Please design the hand lever of a toggle clamp. The datum is its pivot, X toward the free end, Y toward the clamp's handle.

- At the datum it straddles a 7 mm jaw, on a 6.35 mm rivet that grips 11.7 mm overall.
- At (29.5, 12) a 5 mm thick link turns between its walls on a 5.35 mm rivet. The two rivets are pressed together with 6.5 kN.
- At (91, 12.5) a 2.85 mm rivet carries a small release lever, 10.3 mm wide at that point and 11 mm at the tail. It runs from X = 62 to 158, and its nose must come to rest on a surface at Y = 3.6.
- Wide open, the link's end stops against the lever about 13 mm from the link's rivet.

The user squeezes with up to 300 N near X = 140, often in gloves. We make 50,000 a year.

The lever has to house a link and a second lever and be comfortable to squeeze, so a channel open toward the handle suits it. It is pressed from 1.8 mm C45 strip, pierced through both walls after forming, and hardened to 42 HRC.

The width follows what sits inside. The floor is cut away at the front, leaving two ears 11.7 mm over the outside to straddle the jaw. The waist is 9.3 mm, which gives the link 0.35 mm each side. Then it widens to 14.6 mm for the release lever. The floor serves as the stop for the release lever's nose. The link's end stops on the bends beside the floor, about 1.4 mm above it, as only 0.3 mm of the floor is flat at the waist.

The walls are deepest near the link's rivet, about 21 mm, where 300 N × 110 mm gives roughly 150 MPa across the rivet's hole. Just in front of the hole the 6.5 kN between the rivets adds to the bending, for some 260 MPa at the walls' free edges; C45 at 42 HRC yields at over 1,000 MPa. Bearing at the link's rivet is 6,500 / (2 × 1.8 × 5.35), or 340 MPa. The smooth back lies against the hand.

CAD program (CadQuery, mm):

```python
"""Lever."""

import cadquery as cq
from math import hypot

SIDE_PLAY = 0.35
THROUGH = 15
MAIN_RIVET = (6.5, 9.5, 3)
TOGGLE_RIVET = (5.5, 8.5, 2.6)
RELEASE_RIVET = (3, 5.5, 1.6)
JAW_T = 7
SHEET = 2
CHEEK = JAW_T / 2 + SIDE_PLAY + SHEET
TOGGLE_PIVOT, RELEASE_PIVOT = (29.5, 12), (91, 12.5)
LEVER_T, LINK_T = 1.8, 5
WAIST, SEAT = LINK_T / 2 + SIDE_PLAY + LEVER_T, 7.3
LEVER_ROWS = [
    (-9, -13, CHEEK, 4.5, 24),
    (9, -8, CHEEK, 4.5, 24),
    (24, -3.5, WAIST, 4.5, 24),
    (34, -1.4, WAIST, 4.5, 24),
    (57, 1.8, SEAT, 4.5, 24),
    (86, 1.5, SEAT, 4.5, 24),
    (96, -0.3, SEAT, 4.5, 24),
    (116, -5.5, 7.5, 5, 24),
    (135, -6.8, 7.8, 5, 24),
    (159, -8.3, 7.8, 5, 24),
]
LEVER_SIDE = [(-7, -7.5, 6.5), (-7, 5.3, 6.5), (8.5, 10, 40), (34, 21.5, 40), (62, 19.3, 100), (78, 16.7, 40), (92, 17, 10),
              (112, 4.5, 40), (128, 2.3, 60), (158, -5.8, 2), (158, -14, 0), (16, -14, 0), (13, -3.6, 2)]
LEVER_HOLES = [((0, 0), MAIN_RIVET[0]), (TOGGLE_PIVOT, TOGGLE_RIVET[0]), (RELEASE_PIVOT, RELEASE_RIVET[0])]


def outline(corners):
    """A face through corners, each rounded by its radius."""
    points = [c[:2] for c in corners]
    sketch = cq.Sketch().polygon([*points, points[0]])
    for x, y, radius in corners:
        if radius:
            sketch = sketch.reset().vertices(cq.selectors.NearestToPointSelector((x, y, 0))).fillet(radius)
    return sketch.reset()


def blend(rows, x):
    """The row at x, on smooth curves that don't overshoot the given rows."""
    k = min(max(sum(r[0] <= x for r in rows) - 1, 0), len(rows) - 2)
    rates = [[(v - u) / (b[0] - a[0]) for u, v in zip(a, b)] for a, b in zip(rows, rows[1:])]
    slopes = [rates[0], *([2 * p * q / (p + q) if p * q > 0 else 0 for p, q in zip(a, b)] for a, b in zip(rates, rates[1:])), rates[-1]]
    h = rows[k + 1][0] - rows[k][0]
    t = (x - rows[k][0]) / h
    return [a + (b - a) * t * t * (3 - 2 * t) + h * t * (1 - t) * (p * (1 - t) - q * t)
            for a, b, p, q in zip(rows[k], rows[k + 1], slopes[k], slopes[k + 1])]


def skin(rows, x, inset):
    """Back, half width, bend radius and foot of a channel's outside at x, or of the face that lies inset below it."""
    _, back, half, r, foot = blend(rows, x)
    back += inset * hypot(1, blend(rows, x + 0.5)[1] - blend(rows, x - 0.5)[1])
    return back, half - inset, r - inset, foot


def stations(rows, step=3.5):
    count = round((rows[-1][0] - rows[0][0]) / step)
    return [rows[0][0] + (rows[-1][0] - rows[0][0]) * k / count for k in range(count + 1)]


def channel(rows, thickness):
    """A pressed channel of one thickness, lofted along X."""
    sections = []
    for x in stations(rows):
        back, half, r, foot = skin(rows, x, 0)
        floor, inner, bend, _ = skin(rows, x, thickness)
        sections.append(
            cq.Workplane("YZ", origin=(x, 0, 0))
            .moveTo(foot, -half)
            .lineTo(foot, -inner)
            .lineTo(floor + bend, -inner)
            .tangentArcPoint((floor, bend - inner), relative=False)
            .lineTo(floor, inner - bend)
            .tangentArcPoint((floor + bend, inner), relative=False)
            .lineTo(foot, inner)
            .lineTo(foot, half)
            .lineTo(back + r, half)
            .tangentArcPoint((back, half - r), relative=False)
            .lineTo(back, r - half)
            .tangentArcPoint((back + r, -half), relative=False)
            .close()
            .val()
        )
    return cq.Workplane(obj=cq.Solid.makeLoft(sections))


def drill(body, holes):
    for at, diameter in holes:
        body = body.cut(cq.Workplane("XY").moveTo(*at).circle(diameter / 2).extrude(THROUGH, both=True))
    return body


side = cq.Workplane("XY").placeSketch(outline(LEVER_SIDE)).extrude(THROUGH, both=True)
lever = channel(LEVER_ROWS, LEVER_T).intersect(side)
lever = drill(lever, LEVER_HOLES)

result = lever
```
